- Indexes a twist drill before clamping: one flute's face is laid on it by hand, then the drill is turned half a turn for the other lip.
- Datum: nose face of the fixed jaw at x 0, with the wheel toward -x; jaw seam y 0; drill axis height z 0.
- Nose face available: y 0 to 20, z -10 to 10, less a 120° groove 6 mm deep at z 0. Two M3 threads, 6 mm deep, at y 17, z 0.5 and 6.5. The nose slides in the pivot block's slot, whose floor lies at y 20.
- Drills of 11 to 32 mm lie in the groove; their outside reaches y 5.1 (smallest) to y 3.5 (largest).
- The flute face should rest just below z 0, at 14 to 17 mm from the nose. The lip lies 2 to 3 mm further out, at the wheel.
- Load: 20 N downward by hand. Length is set elsewhere.
- Sparks and grit; 300 needed yearly.

Everything near the wheel has to be slim, yet the contact must not wear. I mill the finger from C45, harden it to 50 HRC and blacken it.

A foot 4 mm thick is screwed to the jaw's nose. From it an arm runs forward at y 6 to 10, so it clears the smallest drill by 0.9 mm. At its end a tooth 3 mm long reaches in to y 1.5, which puts it 2.0 to 3.6 mm inside the drill's outline for every size. The tooth's top lies at z -0.5.

The tooth is only 2.5 mm high, the arm 13 mm. With 20 N at its tip, 4.5 mm from the arm, the tooth's 3 x 2.5 mm section sees about 29 MPa in bending, which is low for hardened steel. Bending and twist in the taller arm are lower still. Two inside corners have 2.5 mm radii, since a sharp corner could crack in hardening. The third, where the tooth's top meets the arm, is just where the tooth bends most, so it has a radius too. That one is 0.5 mm and starts at y 5.7, 0.6 mm outside the smallest drill. The cut above the tooth goes 0.2 mm into the arm, so that the radius runs out cleanly, and leaves the arm 3.8 mm thick there.

The foot's back lies at y 19.5, 0.5 mm short of the floor of the pivot block's slot. The play in its 3.4 mm holes can shift it by 0.2 mm, so a foot level with the floor could stand that much proud and jam the jaw's slide. This one keeps 0.3 mm clear if it shifts squarely. Twisted as far as the holes allow, its upper corner moves 0.43 mm and still clears the floor by 0.07 mm.

The part in CadQuery (millimetres):

```python
"""Finger. From the jaw's nose. It only indexes: the idle flute's unground face lies on the tooth, 2 to 3 behind the lip, and the back stop sets the length."""

import cadquery as cq

CLEARANCE = {3: 3.4, 4: 4.5, 5: 5.5, 6: 6.6, 8: 9, 10: 10.2, 12: 13}
JAW_T = 20
FINGER_BACK = JAW_T - 0.5  # stays clear of the pivot block's slot, whatever the play in the screw holes
FINGER_L, FINGER_FOOT, FINGER_ARM, FINGER_Z, FINGER_R = 17, 4, (6, 10), (-3, 10), 2.5
TOOTH_L, TOOTH_Y, TOOTH_Z = 3, 1.5, -0.5
ROOT_R, ROOT_CUT = 0.5, 0.2  # radius between the tooth's top and the arm; the cut goes this far into the arm, so that the radius runs out
FINGER_SCREWS = [(17, z) for z in (0.5, 6.5)]


def span(x0, x1, y0, y1, z0, z1):
    return cq.Workplane("XY", origin=(x0, y0, z0)).box(x1 - x0, y1 - y0, z1 - z0, centered=False)


def finger_blank():
    near, far = FINGER_ARM
    mid = sum(FINGER_Z) / 2
    inner_corners = cq.selectors.NearestToPointSelector(
        (-FINGER_FOOT, far, mid)
    ) + cq.selectors.NearestToPointSelector((TOOTH_L - FINGER_L, near, mid))
    return (
        cq.Workplane("XY", origin=(0, 0, FINGER_Z[0]))
        .polyline([
            (0, near),
            (0, FINGER_BACK),
            (-FINGER_FOOT, FINGER_BACK),
            (-FINGER_FOOT, far),
            (-FINGER_L, far),
            (-FINGER_L, TOOTH_Y),
            (TOOTH_L - FINGER_L, TOOTH_Y),
            (TOOTH_L - FINGER_L, near),
        ])
        .close()
        .extrude(FINGER_Z[1] - FINGER_Z[0])
        .edges(inner_corners)
        .fillet(FINGER_R)
    )


finger_holes = (
    cq.Workplane("YZ", origin=(-FINGER_FOOT, 0, 0))
    .pushPoints(FINGER_SCREWS)
    .circle(CLEARANCE[3] / 2)
    .extrude(FINGER_FOOT)
)

result = (
    finger_blank()
    .cut(
        span(-FINGER_L, 0, 0, FINGER_ARM[0] + ROOT_CUT, TOOTH_Z, FINGER_Z[1])
        .edges(">Y and <Z")
        .fillet(ROOT_R)
    )
    .cut(finger_holes)
)
```
